The side walls of a storage cabinet are closed with rows of steel panels. Under the roof a low strip is left over. This panel fills it.

- Strip: 259 mm high, from the top of the panel below, less a 1 mm seam, to the roof's underside. The wall is 1,671 mm wide over its corner posts.
- Posts: 45 mm square. They have pilot holes for ST4.8 screws, 32 mm from the cabinet's corners, 50 and 150 mm above the strip's lower edge. The outer 26 mm of each post stays visible.
- Behind the strip's upper 30 mm runs a frame rail, 7 mm inside the posts' outer face.
- The panel keeps hands and dust out, and carries nothing. It should look flat, and one person should be able to take it off from outside.

600 are needed a year.

A flat sheet 1.6 m long would ripple, so one edge at least has to be folded. The lower one is turned in by 24 mm with an inside radius of 5, which also gives a clean line at the seam. The upper edge stays flat: a flange there would run into the frame rail, only 7 mm behind the face. That rail also backs the edge if someone leans on it.

The face is 1,619 mm wide and laps each post, leaving 26 mm of it visible. The fold is shorter, 1,576 mm, so that it drops between the posts with 2.5 mm of room at each end.

Four 5.5 mm holes match the posts' pilot holes. DC01 of 1 mm folds cleanly, takes powder coating well and makes a panel of about 3.5 kg. Laser and press brake need no tools of their own for this shape.

CAD program (build123d, mm):

```python
"""Side top panel."""

from itertools import pairwise
from build123d import *

WIDTH, DEPTH, HEIGHT = 3475, 1671, 5160
POST = 45
TIE_T = 12
FOOT_T = 6
FOOT_Z = TIE_T + FOOT_T
LONG_BEND = 5
ROOF_T = 3
ROOF_Z = HEIGHT - ROOF_T
ROW_Z = FOOT_Z + 1
ROW = 697
ROWS = 7
TOP_ROW = ROOF_Z - ROW_Z - ROWS * ROW
PANEL_T, PANEL_FLANGE, POST_SHOWS, SCREW_IN = 1, 24, 26, 32
LONG_FLANGE, LONG_LIP, LIP_BEND = 38, 30, 10  # for the cabinet's longer walls only; this panel has no such fold
TOP_SCREWS = (50, 150)
CLEAR = 5.5


def bent(points, t, r):
    """The section of a sheet, t thick, that lies left of the line through the points; r is the inside radius, or one for each fold."""
    radii = r if isinstance(r, list) else [r] * len(points)
    near = [Vector(p) for p in points]
    ways = [(b - a).normalized() for a, b in pairwise(near)]
    lefts = [Vector(-w.Y, w.X) for w in ways]
    far = [near[0] + lefts[0] * t, *(p + (m + n) * (t / (1 + m.dot(n))) for p, (m, n) in zip(near[1:], pairwise(lefts))), near[-1] + lefts[-1] * t]
    with BuildSketch() as section:
        Polygon(*near, *far[::-1], align=None)
        for p, q, (a, b), radius in zip(near[1:], far[1:], pairwise(ways), radii):
            outer, inner = (p, q) if a.cross(b).Z > 0 else (q, p)
            fillet(section.vertices().sort_by_distance(outer)[0], radius + t)
            fillet(section.vertices().sort_by_distance(inner)[0], radius)
    return section.sketch


across = DEPTH
height = TOP_ROW
screws = TOP_SCREWS

edge = [(LONG_FLANGE, 0), (LONG_FLANGE, LONG_LIP)] if across == WIDTH else [(PANEL_FLANGE, 0)]
t, folded_top, corner = PANEL_T, height != TOP_ROW, LONG_BEND + 2 * PANEL_T
line = [*[(y, height - z) for y, z in edge[::-1]] * folded_top, (-t, height), (-t, 0), *edge]
with BuildPart() as tray:
    extrude(Plane.YZ * bent(line, t, [LIP_BEND if y > 0 else LONG_BEND for y, _ in line[1:-1]]), across / 2 - POST - 2.5, both=True)
    with Locations((0, 0, corner)):
        Box(across - 2 * POST_SHOWS, t, height - corner * (1 + folded_top), align=(Align.CENTER, Align.MAX, Align.MIN))
    for z in screws:
        with BuildSketch(Plane.XZ):
            with Locations(*[(side * (across / 2 - SCREW_IN), z) for side in (-1, 1)]):
                Circle(CLEAR / 2)
        extrude(amount=t, mode=Mode.SUBTRACT)

result = tray.part
```
